Four whip antennas hang below the arms of a cargo drone. Each needs a holder that can be placed anywhere along a plain arm.

- Arm: round tube, 25 mm outside, horizontal. The holder slides on over its free end before the motor is fitted.
- Antenna: a 9 mm round base, parallel to the arm, with its axis 26.5 mm below the arm's. The holder may cover at most 9.5 mm of it.
- The whip is set upright or leaning 12° sideways, and must stay as set.
- The whip weighs up to 20 g. Air drag is about 0.5 N, 100 mm below the base.
- One M3 screw and nut should secure everything, with a key on one side only.
- Rain, sunlight and rotor vibration.
- 400 a year.

A single screw has to grip two round parts of different size, so I put it between them. It sits 17.5 mm below the arm's axis, 5 mm from the tube and 4.5 mm from the antenna's base. A 1.5 mm slit runs from the arm's bore down through the lower ring and out, so the jaws close on both together. The ring over the top of the arm acts as the hinge.

That ring is 2 mm thick and the lower one 2.5 mm. The clip is 9 mm wide. Friction has to hold only 0.5 N x 100 mm = 0.05 N m on the antenna's base and 0.5 N x 126.5 mm = 0.063 N m on the arm, which also leaves the lean free to set.

One jaw is 2.5 mm thicker and has a hexagonal pocket that stops the nut turning. Sintered PA12 flexes enough for the hinge, and printing makes slit and pocket without a mould.

CAD program (CadQuery, mm):

```python
"""Whip clip. The screw lies between the arm and the antenna's base, so its jaws bear on both."""

import math

import cadquery as cq

clear = {2.5: 2.9, 3: 3.4, 4: 4.5}
arm_d = 25
slit = 1.5
whip_base_d = 9
whip_z = -26.5
whip_clip_w, whip_neck, whip_screw_z, whip_nut_pocket = 9, 9, -17.5, (5.8, 2.5)

UP = (0, 0, 1)
whip_nut_seat = cq.Plane((0, -whip_neck / 2, whip_screw_z), UP, (0, -1, 0))

profile = (
    cq.Sketch()
    .circle(arm_d / 2 + 2)
    .push([(0, whip_z)])
    .circle(whip_base_d / 2 + 2.5)
    .reset()
    .push([(-whip_nut_pocket[1] / 2, whip_z / 2)])
    .rect(whip_neck + whip_nut_pocket[1], -whip_z)
    .reset()
    .circle(arm_d / 2, mode="s")
    .push([(0, whip_z)])
    .circle(whip_base_d / 2, mode="s")
    .reset()
    .push([(0, (whip_z - whip_base_d) / 2)])
    .rect(slit, whip_base_d - whip_z, mode="s")
    .reset()
    .clean()
)

clip = (
    cq.Workplane("YZ")
    .workplane(offset=-whip_clip_w / 2)
    .placeSketch(profile)
    .extrude(whip_clip_w)
)

screw = cq.Workplane(whip_nut_seat).circle(clear[3] / 2).extrude(-whip_neck)
nut = (
    cq.Workplane(whip_nut_seat)
    .polygon(6, whip_nut_pocket[0] / math.cos(math.pi / 6))
    .extrude(2 * whip_nut_pocket[1])
)

result = clip.cut(screw).cut(nut)
```
